When a robot joint loses power, a pin drops between the arms of a spinning star and stops the motor; this piece guides the pin and holds its solenoid. Datum: the pin's axis on the mounting face, x outward from the motor's axis, in mm. The star turns between heights 1 and 3.5, and its arms reach x 2. The pin is 3.95 in diameter, with a 6.4 collar whose underside is at 14 when lifted and must be stopped 4 lower. The solenoid has an M8 × 1 nose 3.5 long and seats at height 19. The mounting face has M3 threads at x 10.2, y ±3.6, and ends at x 15.5. From height 8 up, a circuit board surrounds the space with a slot 17 wide that begins at x −7. The star can push the pin sideways with 145 N. Six joints a robot make 180 pieces a year.

The star has to run under the guide, so the block is a foot with an overhang. The foot starts at x 3.5, 1.5 mm beyond the star's tips, and the overhang's underside is at 5 mm, 1.5 mm above the star.

One stepped hole does three jobs. M8 × 1 at the top takes the solenoid. A flat-bottomed 7 mm bore ends at 10 mm height and stops the pin's collar after its 4 mm drop. Below it, a reamed 4 mm hole guides the pin over 5 mm. The side push acts 2.75 mm below that guide and bends the pin with only 145 × 2.75 = 400 Nmm.

The block is 21 × 15 × 19 mm, which leaves 1 mm at each side of the board's slot. Two 3.4 mm holes run its full height, so long M3 screws clamp it from above. It is milled from both sides in 6061-T6.

The part in CadQuery (millimetres):

```python
"""Brake block."""

import cadquery as cq

BLOCK_SCREWS = [(10.2, -3.6), (10.2, 3.6)]
BLOCK_H, BLOCK_STEP = 19, (3.5, 5)

part = (
    cq.Workplane("XY")
    .box(21, 15, BLOCK_H, centered=(True, True, False))
    .translate((4, 0, 0))
    .edges("|Z")
    .fillet(2)
)

# the star runs under the block
step = cq.Workplane("XY").box(10 + BLOCK_STEP[0], 20, BLOCK_STEP[1], centered=False).translate((-10, -10, 0))
part = part.cut(step)

part = (
    part.faces(">Z")
    .workplane(origin=(0, 0, BLOCK_H))
    .pushPoints([(0, 0)])
    .cboreHole(4, 7, 9, depth=BLOCK_H - BLOCK_STEP[1])
    .pushPoints([(0, 0)])
    .hole(8, 5)
    .pushPoints(BLOCK_SCREWS)
    .hole(3.4)
)

result = part
```
